The fastest gear in a servo gearbox sits on the overhung end of the input shaft.
- It turns at up to 2,000 rpm with 38 N m, and 110 N m for seconds, both ways.
- Shaft: 30.04 mm seat; a shoulder at 0 and a circlip at 34 mm hold the gear between them. The key is 8 mm wide and 25 mm long, stands 3 mm proud, and has its middle at 17 mm.
- Mate: 61 teeth, module 2.5, 20° left-hand helix, no profile shift, centre distance 113.07 mm, teeth from 2 to 32 mm. Ratio 2.54.
- Splash of gear oil up to 90 °C.
- It must be replaceable without scrapping the shaft.
- The works can't grind gear teeth.
- Quantity: 300 a year.

With 61 teeth opposite, a ratio of 2.54 asks for 24, cut right-hand without shift. That makes 68.9 mm over the tips. Teeth cut into the shaft itself would be stiffer, but a worn pinion would then take the shaft with it, so this one is a separate keyed gear.

There is room for the bore: from the top of the keyway to the tooth roots remain 10.5 mm. Teeth run over the full 34 mm between shoulder and circlip, which overlaps the mate by 2 mm at each end and needs no separate hub.

Peak tooth force is 110/0.0319 = 3.45 kN. The key sees 110/0.015/(17 x 3) = 144 MPa, and a bore 0.04 mm smaller than the seat shares that load. The gear is turned from 16MnCr5, broached, hobbed and case-hardened. Its bore is ground, and its flanks are lapped with the mating wheel in place of grinding. Lapping matches the two, so they are marked as a pair, and a worn pinion is replaced together with its wheel; both shafts stay.

The part in CadQuery (millimetres):

```python
"""Input pinion. Z is the shaft's axis: the shoulder, 0 in the brief, lies at z = -36.5, and the circlip, 34 mm from it, at z = -70.5."""

import math
import cadquery as cq

MODULE, TEETH, HELIX, SHIFT, THINNING = 2.5, 24, 20, 0, 0.09
START, END = -70.5, -36.5  # start and end lie along the piece's axis
PRESSURE_ANGLE, ROOT_FILLET = 20, 0.4  # the fillet's height in modules
ROOT_CURVE = [(1, 1), (0.9, 0.45), (0.75, 0.16), (0.5, -0.01), (0.17, -0.02)]  # as the hob leaves it: shares of half a space and of that height

pitch_radius = MODULE * TEETH / 2 / math.cos(math.radians(HELIX))
tip_diameter = 2 * (pitch_radius + MODULE * (1 + SHIFT))

KEY_WIDTH, KEY_IN_HUB, SHAFT = 8, 3.3, 30  # DIN 6885 A
KEY_EDGE = 0.5  # the radius in the key's seat


def involute(base, radius):
    angle = math.acos(min(base / radius, 1))
    return math.tan(angle) - angle


def twist(z):
    """Degrees by which the teeth have wound on at z."""
    return math.degrees((z - START) * math.tan(math.radians(HELIX)) / pitch_radius)


def helical_teeth():
    """The toothed body of the gear, over-long and over-high; a tooth stands on +X at the gear's start."""
    slope = math.tan(math.radians(PRESSURE_ANGLE))
    base = pitch_radius * math.cos(math.atan(slope / math.cos(math.radians(HELIX))))
    root, top = pitch_radius - MODULE * (1.25 - SHIFT), tip_diameter / 2 + 0.3
    half = (math.pi / 2 + 2 * SHIFT * slope) / TEETH - THINNING / 2 / pitch_radius + involute(base, pitch_radius)
    foot = max(base, root + ROOT_FILLET * MODULE)
    flank = [(r, half - involute(base, r)) for r in (foot + (top - foot) * (k / 5) ** 1.5 for k in range(6))]
    space = math.pi / TEETH - flank[0][1]  # half a space at the flanks' feet
    gap = [(root + (foot - root) * rise, math.pi / TEETH + side * across * space) for side in (-1, 1) for across, rise in ROOT_CURVE[::-side]]
    start, end = START - 0.5, END + 0.5
    outline = cq.Workplane("XY", origin=(0, 0, start))
    for k in range(TEETH):
        middle = 2 * math.pi * k / TEETH + math.radians(twist(start))
        rising, falling = [[(r * math.cos(middle + side * a), r * math.sin(middle + side * a)) for r, a in flank] for side in (-1, 1)]
        floor = [(r * math.cos(middle + a), r * math.sin(middle + a)) for r, a in gap]
        outline = outline.spline(rising).lineTo(*falling[-1]).spline(falling[::-1]).spline(floor)
    return outline.wire().twistExtrude(end - start, twist(end) - twist(start))


blank = (
    cq.Workplane("XY", origin=(0, 0, START))
    .circle(tip_diameter / 2)
    .circle(SHAFT / 2)
    .extrude(END - START)
    .edges("%CIRCLE")
    .chamfer(0.8)
)

keyway = (
    cq.Workplane("XY")
    .box(SHAFT / 2 + KEY_IN_HUB, KEY_WIDTH, 800, centered=(False, True, True))
    .edges("|Z")
    .fillet(KEY_EDGE)
)

result = blank.cut(keyway).intersect(helical_teeth())
```
